- Ties together the outer ends of the left track's roller axles on a brush mower. Its inner face lies on the sleeves around those ends.
- Datum: ground under the sprocket axle; y forward, z up, in mm.
- M10 axle bolts: y = 198 to 828 in steps of 126, z = 89; one more at (263, 344). Up to 3.1 kN each.
- M8 bolt of the track tensioner's cross wall: (384, 186), up to 7.3 kN rearward.
- Lashing eyes, two M8 each: (168 and 200, 219), (749 and 781, 141). 2.5 kN per eye.
- A cover takes M5 screws at (502, 188), (399, 165), (292, 232). Behind it, a spanner must reach a bolt head and nut between y = 320 and 374, z = 164.
- Room: lower track run at z = 37, upper run from (281, 412) to (1171, 175), track edge 20 outside the inner face. A 266 sprocket rim at (0, 170) reaches out as far as the plate's inner face. The idler's fork comes back to y = 963. The rollers on the lower axles are 104 in diameter and end 15 short of the inner face; the one on the upper axle is 140 and ends 3 short of it.
- Mud and stones. 150 a year.

The plate has to hold eight points in one plane inside a running track, so I cut it from one sheet and fold its edges. The hardest-loaded hole is the tensioner's: 7.3 kN on an M8 bolt in 5 mm is 7,300/(8 × 5) = 182 MPa of bearing pressure, which S355 takes.

Flat 5 mm sheet this long would flutter between the bolts. The long upper edge and a short one at the rear get 28 mm lips turned inward. The lower edge is folded outward and down by 26 mm. It ends 9 mm above the track and 2 mm inside its edge.

At the sprocket the plate is cut back to a radius of 143 mm, which leaves 10 mm around the rim. The spanner reaches the tensioner through a five-sided window. The M5 holes are tapped in the plate. All other holes are clearance holes, 11 mm for the axles and 9 mm for the M8 bolts.

The part in CadQuery (millimetres):

```python
"""Left outer plate."""

import math
import cadquery as cq

SIDES = (-1, 1)  # left, right
BEND_R = {1: 1, 1.5: 1.5, 2: 2.5, 3: 4, 4: 5, 5: 6, 6: 8}  # inside radius for each sheet thickness
CLEAR = {3: 3.4, 4: 4.5, 5: 5.5, 6: 6.6, 8: 9, 10: 11, 12: 13.5, 16: 17.5}  # clearance holes
TRACK_T = 19
LUG_H = 18
GROUND = TRACK_T + LUG_H  # running face of the lower run
RIM_D = 266
ROLLER_D = 104
AXLE = (0, GROUND + RIM_D / 2)
PEAK = (263, 344)
ROLLERS = [(198 + 126 * k, GROUND + ROLLER_D / 2) for k in range(6)]
OUTER_T = 5
OUTER_OUTLINE = [(113, 68), (881, 68), (938, 187), (349, 337), (327, 341), (290, 387), (237, 387), (202, 333), (183, 330), (87, 294)]
OUTER_LIP, OUTER_SKID, RIM_ROOM = 28, 26, 143
HATCH_SCREWS = [(502, 188), (399, 165), (292, 232)]
HATCH_WINDOW = [(296, 200), (326, 160), (372, 160), (372, 223), (312, 236)]  # a spanner reaches the tension bolt and its nut
EYES = [(184, 219), (765, 141)]
EYE_PITCH = 32
SLIDE_Z = 164
ANCHOR_Y = 374
ANCHOR_T = 20
ANCHOR_TIE = 22

EYE_BOLTS = [(y + s * EYE_PITCH / 2, z) for y, z in EYES for s in SIDES]
ANCHOR_BOLT = (ANCHOR_Y + ANCHOR_T / 2, SLIDE_Z + ANCHOR_TIE)

INSIDE_R = BEND_R[OUTER_T]
SKID_TAPER = 4
SKID_ANGLE = math.atan2(1, 1.6)
SKID_BACK = (INSIDE_R + OUTER_T) * math.tan(SKID_ANGLE / 2)  # from the corner to the start of the bend


def edge_frame(i):
    """A workplane across the start of outline edge i: local x is global X, local y points out of the plate."""
    (y0, z0), (y1, z1) = OUTER_OUTLINE[i:i + 2]
    return cq.Workplane(cq.Plane(origin=(0, y0, z0), xDir=(1, 0, 0), normal=(0, y1 - y0, z1 - z0)))


def edge_length(i):
    return math.dist(OUTER_OUTLINE[i], OUTER_OUTLINE[i + 1])


def bend_room(i, back):
    """The strip of the plate that gives way to the bend on edge i."""
    return (
        edge_frame(i)
        .workplane(offset=-3 * back)
        .center(0, (0.5 - back) / 2)
        .rect(4 * OUTER_T, back + 0.5)
        .extrude(edge_length(i) + 6 * back)
    )


def bend(i, side, angle, back, start, end):
    """The bend on edge i, towards +X (side 1) or -X (side -1)."""
    r0 = INSIDE_R if side > 0 else INSIDE_R + OUTER_T
    r1 = r0 + side * OUTER_T

    def at(r, a):
        return side * (r0 - r * math.cos(a)), r * math.sin(a) - back

    return (
        edge_frame(i)
        .workplane(offset=start)
        .moveTo(*at(r0, 0))
        .threePointArc(at(r0, angle / 2), at(r0, angle))
        .lineTo(*at(r1, angle))
        .threePointArc(at(r1, angle / 2), at(r1, 0))
        .close()
        .extrude(end - start)
    )


def lip(i):
    """A square lip on edge i, with its bend."""
    length = edge_length(i)
    frame = edge_frame(i)
    # the bend starts where the plate is wide enough for it
    before = frame.plane.toLocalCoords(cq.Vector(0, *OUTER_OUTLINE[i - 1]))
    start = max(0, -INSIDE_R * before.z / before.y)
    flat = (
        frame
        .moveTo(INSIDE_R, 0)
        .lineTo(OUTER_LIP, 0)
        .lineTo(OUTER_LIP, OUTER_T)
        .lineTo(INSIDE_R, OUTER_T)
        .close()
        .extrude(length)
    )
    return flat.union(bend(i, 1, math.pi / 2, INSIDE_R, start, length))


def skid():
    """The sloping flange on the bottom edge, with its bend."""
    length = edge_length(0)
    inset = SKID_TAPER * SKID_BACK / OUTER_SKID
    plane = cq.Plane(
        origin=(0, *OUTER_OUTLINE[0]),
        xDir=(0, 1, 0),
        normal=(-math.cos(SKID_ANGLE), 0, math.sin(SKID_ANGLE)),
    )
    flat = (
        cq.Workplane(plane)
        .polyline([
            (inset, SKID_BACK),
            (length - inset, SKID_BACK),
            (length - SKID_TAPER, OUTER_SKID),
            (SKID_TAPER, OUTER_SKID),
        ])
        .close()
        .extrude(OUTER_T)
    )
    return flat.union(bend(0, -1, SKID_ANGLE, SKID_BACK, inset, length - inset))


window = (
    cq.Workplane("YZ")
    .workplane(offset=-OUTER_T - 1)
    .polyline(HATCH_WINDOW)
    .close()
    .extrude(OUTER_T + 2)
    .edges("|X")
    .fillet(5)
)

plate = (
    cq.Workplane("YZ")
    .polyline(OUTER_OUTLINE)
    .close()
    .extrude(-OUTER_T)
    .moveTo(*AXLE)
    .circle(RIM_ROOM)
    .cutBlind(-OUTER_T)
    .pushPoints([*ROLLERS, PEAK])
    .circle(CLEAR[10] / 2)
    .cutBlind(-OUTER_T)
    .pushPoints([*EYE_BOLTS, ANCHOR_BOLT])
    .circle(CLEAR[8] / 2)
    .cutBlind(-OUTER_T)
    .pushPoints(HATCH_SCREWS)
    .circle(5 / 2)
    .cutBlind(-OUTER_T)
    .cut(window)
    .cut(bend_room(0, SKID_BACK))
    .cut(bend_room(2, INSIDE_R))
    .cut(bend_room(8, INSIDE_R))
)

result = plate.union(skid()).union(lip(2)).union(lip(8))
```
